- Outer case of a joint module in a robot's arm; it holds bearings, gear and motor in line.
- Datum: z = 0 at the seam with the turning output, z into the case.
- Output: 70 across, its face at z = -0.3; its 44 mm hub passes inside.
- Arm link: 60 bore from z = 6.5, with a stop at z = 47. Six M3 screws come in radially at z = 11.5, at 60, 90, 120, 240, 270 and 300° from x, and reach to 26 mm from the axis. A rubber ring fills z 2.5 to 6.5.
- Inside, all 51 across: two crossed-roller bearings, z 1.5 to 11.5; gear ring, z 11.5 to 22.5, keyed by two 4 mm cross pins at z = 14.5; stator, z 25 to 39.
- End plate: 52.06 across with a 0.5 mm lead-in, pressed in from z = 41.5.
- Torque 70 N m peak.
- 40 a year.

Bearings, gear and motor must share one axis, so I give them one straight 51 mm bore, turned from the rear in the same chucking as the outside. A lip 1.2 mm thick with a 47 mm bore stops the bearings and clears the output's hub by 1.5 mm. At the rear the bore opens to 52 mm, and that step is there to stop the end plate at z = 41.5. Its chamfer is only 0.1 mm, which leaves a flat from 51.2 mm out. A 0.3 mm chamfer would leave one only from 51.6 mm out, and with a 0.5 mm lead-in the plate's face ends at 51.06 mm, so the plate would go 0.27 mm too deep, until chamfer met chamfer. The smaller chamfer alone would still let it go 0.07 mm too deep, so I ask the plate's designer for a lead-in of 0.2 mm, which is enough for a press of 0.03 mm a side. The plate's face then reaches out to 51.66 mm, and the two faces meet over a width of 0.23 mm. The tool that turns the step needs a nose radius of 0.2 mm at most, to clear that lead-in.

Between the 51 mm bore and the link's 60 mm only 4.5 mm of wall is left, and it has to hold M3 threads, so the metal is 7075. Each radial screw has 4 mm of thread and stops half a millimetre short of the bore.

At 70 N m six screws at a radius of 30 mm take 390 N each. Each cross pin takes 70 / (2 × 0.0255) = 1,370 N, or 109 MPa in shear.

A collar 70 mm across backs the rubber ring and matches the output.

The model, in build123d:

```python
"""Shoulder housing."""

import math
from collections import namedtuple
from build123d import *

X, Y, Z = Vector(1, 0, 0), Vector(0, 1, 0), Vector(0, 0, 1)
LEAD_IN = 0.5
SLIP = 0.04  # comes off a spigot or a bonded part
TIGHT = 0.02  # of a press fit
Module = namedtuple("Module", "name d tube case output rotor stack screws rollers pin_angle ratio barrel hub hatch rated peak speed")
BIG = Module("Shoulder", 60, 70, 47, 18, 31, 14, 6, 2, 45, 120, 62, 46, 48, 50, 70, 225)
COLLAR = 2.5
RADIAL_Z = 11.5
RADIAL_ANGLES = (60, 90, 120, 240, 270, 300)
THIN_ROLLER_W = 5
MODULE_WALL = 4.5
THIN_ROLLER_Z = 1.5
COIL_Z = 20
SPLINE_PIN_Z = 9.5
MODULE_DOWEL = 4
DOWN = (Align.CENTER, Align.CENTER, Align.MAX)


def polar(r, angle):
    return r * math.cos(math.radians(angle)), r * math.sin(math.radians(angle))


def circle(d, count, start=0):
    """Evenly spaced spots on a bolt circle."""
    return [polar(d / 2, start + 360 * k / count) for k in range(count)]


def facing(point, way):
    """A place at the point, with its z along way."""
    way = Vector(way).normalized()
    across = Y if abs(way.X) > 0.99 else X - way * way.X
    return Location(Plane(point, x_dir=across, z_dir=way))


def drill(points, way, d, depth, mode=Mode.SUBTRACT):
    """Round holes (or posts) from the points; way points back at the drill."""
    with Locations(*[facing(p, way) for p in points]):
        Cylinder(d / 2, depth, align=DOWN, mode=mode)


def turned(corners, axis=Axis.Z, mode=Mode.ADD):
    """Revolves corners (diameter, height) or (diameter, height, chamfer) about the axis."""
    points = []
    for before, corner, after in zip(corners[-1:] + corners[:-1], corners, corners[1:] + corners[:1]):
        here = Vector(corner[0] / 2, corner[1])
        points += [here + (Vector(n[0] / 2, n[1]) - here).normalized() * corner[2] for n in (before, after)] if len(corner) > 2 else [here]
    across = Y if abs(axis.direction.X) > 0.99 else X
    revolve(Face(Wire.make_polygon([axis.position + across * p.X + axis.direction * p.Y for p in points])), axis, mode=mode)


def radial_threads(m, z):
    """Mouth and direction of a module's radial tapped holes."""
    return [((*polar(m.d / 2, a), z), Vector(*polar(1, a))) for a in RADIAL_ANGLES]


def module_bore(m):
    return m.d - 2 * MODULE_WALL


def set_back(m):
    """How far a second crossed roller moves the gear, the motor and the driver."""
    return (m.rollers - 1) * THIN_ROLLER_W


def spline_pins(m):
    """Mouth and direction of the two cross pins that key the circular spline to the housing; the link's wall covers them."""
    return [(way * (m.d / 2) + Z * SPLINE_PIN_Z, way) for way in (Vector(spot) for spot in circle(2, 2, m.pin_angle))]


def end_plate_z(m):
    return COIL_Z + m.stack + 2.5


m = BIG

b, seat = module_bore(m), end_plate_z(m) + set_back(m)
with BuildPart() as part:
    turned([(b - 4, 0.3), (m.tube, 0.3), (m.tube, COLLAR), (m.d - SLIP, COLLAR), (m.d - SLIP, m.case, LEAD_IN), (b + 1, m.case, LEAD_IN), (b + 1, seat), (b, seat, 0.1), (b, THIN_ROLLER_Z), (b - 4, THIN_ROLLER_Z)])  # a small chamfer at the seat leaves a flat to stop the end plate
    for point, way in radial_threads(m, RADIAL_Z):
        drill([point], way, 3, MODULE_WALL + 1)
    for point, way in spline_pins(m):
        drill([point + Z * set_back(m)], way, MODULE_DOWEL - TIGHT, MODULE_WALL + 1)

result = part.part
```
